- Parking place for a Type 2 charging connector on the front of an outdoor wall charger; one-handed use, two charges a day.
- Datum: the plane where the connector's rim stops, on its axis; z toward the user.
- Connector: 63.6 across its ribs, flat on top at 24.7. Its well is 51.8 across, 52.4 at the rim, flat at 18.9, 35.5 deep. Contact tubes, square-ended and reaching 22.8 from the axis, begin at z 8, a flange at z 35.5.
- A leaf catch, 10 wide, stands above the connector's flat. Its foot lies at z 0, from y 25 to 36, held at y 31.5.
- Front panel: face at z 40, recess 117.5 across with a ledge at z 35 and an 87.5 hole. Four seats at z 28, on radius 51 at 45°, are reached from behind. A 3 mm foam ring lies on the ledge.
- 15 mm free behind the datum.
- Load: 100 N downward at z 187.
- 50,000 a year.

The connector should find its way in by feel, so the holster copies a car inlet without pins. It is moulded in PC V0 for toughness in the cold.

- **Groove and funnel:** the groove is 65.5 mm across at its mouth, about 1 mm clear of the ribs, with a 35° funnel in front.
- **Block:** 51.5 mm at the root and only 29 mm long. The rim enters the funnel 5 mm before it reaches the block. The block is hollow, to clear the contact tubes and avoid a thick lump. Its wall is 2 mm, which leaves the tubes 0.96 mm at its mouth and 0.74 mm when parked, where the connector can shift 0.6 and 0.4 mm. A 2.6 mm wall would leave them only 0.36 and 0.14 mm: they could catch on the block's end, and they would bear before the well does. The bevel at the tip is 2 mm long, which keeps the end 0.8 mm wide; 3 mm would thin it to 0.3 mm.
- **Notch:** 11.5 mm wide above the flat, with a screw boss for the catch.
- **Bezel:** 116.5 mm across and 3 mm thick. Four posts meet the seats and leave 2 mm for the foam, a squeeze of a third.
- **Load:** 100 N x 159 mm over posts 72 mm apart puts 110 N on each upper screw. The block's tip, which bears where its bevel begins, 27 mm from the datum, takes about 100 N x 187 / 27 = 690 N, which needs a test of the 2 mm wall.

The model, in FreeCAD:

```python
"""Holster."""

from math import cos, radians, sin, tan

import FreeCAD as App
import Part
from FreeCAD import Vector

WALL = 3
DRAFT = 0.6
SLOPE = tan(radians(DRAFT))
SMALL = 2.9
PILOT_RATIO = 0.85
PANEL_Z = 140
HOLSTER_Z = 100
HOLSTER_WALL = 2.5
BEZEL_D, DISH_D, DISH_DEPTH, BEZEL_SLOT_R = 116.5, 81, 6, 54
BLOCK, BLOCK_L, INLET_GROOVE, FUNNEL = (51.5, 18.8), 29, (65.5, 25.5), 2.2  # the block is short, so that the groove guides first
SEAT_Z = 128
HOLSTER_SCREWS = [(51 * cos(radians(a)), 51 * sin(radians(a))) for a in range(45, 360, 90)]
NOTCH_W, NOTCH_TOP = 11.5, 37
CATCH_SCREW = 31.5
UP = Vector(0, 0, 1)


def peg(spots, d, root, tip):
    """Drafted pins or holes along z, d across at the tip."""
    radii = [d / 2 + abs(tip - root) * SLOPE, d / 2]
    if root > tip:
        radii.reverse()
    return [Part.makeCone(*radii, abs(tip - root), Vector(x, y, min(root, tip))) for x, y in spots]


def bore(spots, d, z0, z1):
    return [Part.makeCylinder(d / 2, abs(z1 - z0), Vector(x, y, min(z0, z1))) for x, y in spots]


def pilot(spots, screw, mouth, floor):
    return bore(spots, round(PILOT_RATIO * screw, 1), mouth, floor)


def oblong(w, h, r, y, z):
    """A rounded rectangle, as a wire at height z."""
    a, b = w / 2 - r, h / 2 - r
    centres = [(a, b), (-a, b), (-a, -b), (a, -b)]
    arcs = [
        Part.makeCircle(r, Vector(u, y + v, z), UP, 90 * i, 90 * (i + 1))
        for i, (u, v) in enumerate(centres)
    ]
    edges = []
    for i, arc in enumerate(arcs):
        following = arcs[(i + 1) % 4]
        edges += [arc, Part.makeLine(arc.Vertexes[-1].Point, following.Vertexes[0].Point)]
    return Part.Wire(edges)


def drafted_oblong(w, h, r, y, root, tip):
    """The oblong, laid at z = root and narrowing toward z = tip."""
    inset = abs(tip - root) * SLOPE
    wide = oblong(w, h, r, y, root)
    narrow = oblong(w - 2 * inset, h - 2 * inset, r - inset, y, tip)
    return Part.makeLoft([wide, narrow] if tip > root else [narrow, wide], True, True)


def flatted(size, root, tip, grow=0, draft=DRAFT):
    """A Type 2 outline: round, with a flat on top.

    It is laid at z = root and narrows toward z = tip.
    """
    r, flat, reach = size[0] / 2 + grow, size[1] + grow, size[0]
    inset = abs(tip - root) * tan(radians(draft))
    (z0, in0), (z1, in1) = sorted([(root, 0), (tip, inset)])
    # the seam is turned to the side that the flat cuts away
    cone = Part.makeCone(r - in0, r - in1, z1 - z0, Vector(0, 0, z0)).rotated(Vector(0, 0, 0), UP, 90)
    side = Part.makePolygon([
        Vector(-reach, -reach, z0),
        Vector(-reach, flat - in0, z0),
        Vector(-reach, flat - in1, z1),
        Vector(-reach, -reach, z1),
        Vector(-reach, -reach, z0),
    ])
    return cone.common(Part.Face(side).extrude(Vector(2 * reach, 0, 0)))


def channel(grow, root):
    """The inlet's groove and the notch for its catch."""
    return [
        flatted(INLET_GROOVE, root, -grow, grow),
        drafted_oblong(NOTCH_W + 2 * grow, 20 + 2 * grow, 1 + grow, NOTCH_TOP - 10, root, -grow),
    ]


face = PANEL_Z - HOLSTER_Z
dish, t = face - DISH_DEPTH, HOLSTER_WALL

part = Part.makeCylinder(BEZEL_D / 2, WALL, Vector(0, 0, face - WALL))
part = part.fuse(peg([(0, 0)], DISH_D + 2 * t, face - WALL, dish - t))
part = part.fuse(peg(HOLSTER_SCREWS, 7, face - WALL, SEAT_Z - HOLSTER_Z))
part = part.fuse(channel(t, dish - t)).removeSplitter()
part = part.cut(channel(0, dish))
part = part.cut(peg([(0, 0)], DISH_D, face, dish))
part = part.cut(flatted(INLET_GROOVE, dish, dish - 4, FUNNEL, 35))

part = part.fuse(flatted(BLOCK, 0, BLOCK_L - 2)).removeSplitter()
part = part.fuse(flatted(BLOCK, BLOCK_L - 2, BLOCK_L, (2 - BLOCK_L) * SLOPE, 25)).removeSplitter()
# the wall is thin, so that the connector's well bears on the block before its contact tubes do
part = part.cut(flatted(BLOCK, BLOCK_L, 0, -2))

part = part.fuse(peg([(0, CATCH_SCREW)], 7, -t, -12.5)).removeSplitter()
part = part.cut(pilot([(0, CATCH_SCREW)], SMALL, 0, -10))
part = part.cut(pilot(HOLSTER_SCREWS, SMALL, SEAT_Z - HOLSTER_Z, face - WALL))

slot = Part.makeBox(7.5, 3, 3, Vector(BEZEL_SLOT_R - 7.5 / 2, -1.5, face - 1.5))
part = part.cut([slot.rotated(Vector(0, 0, 0), UP, a) for a in range(0, 360, 90)])

result = part.removeSplitter()
Part.show(result)
```
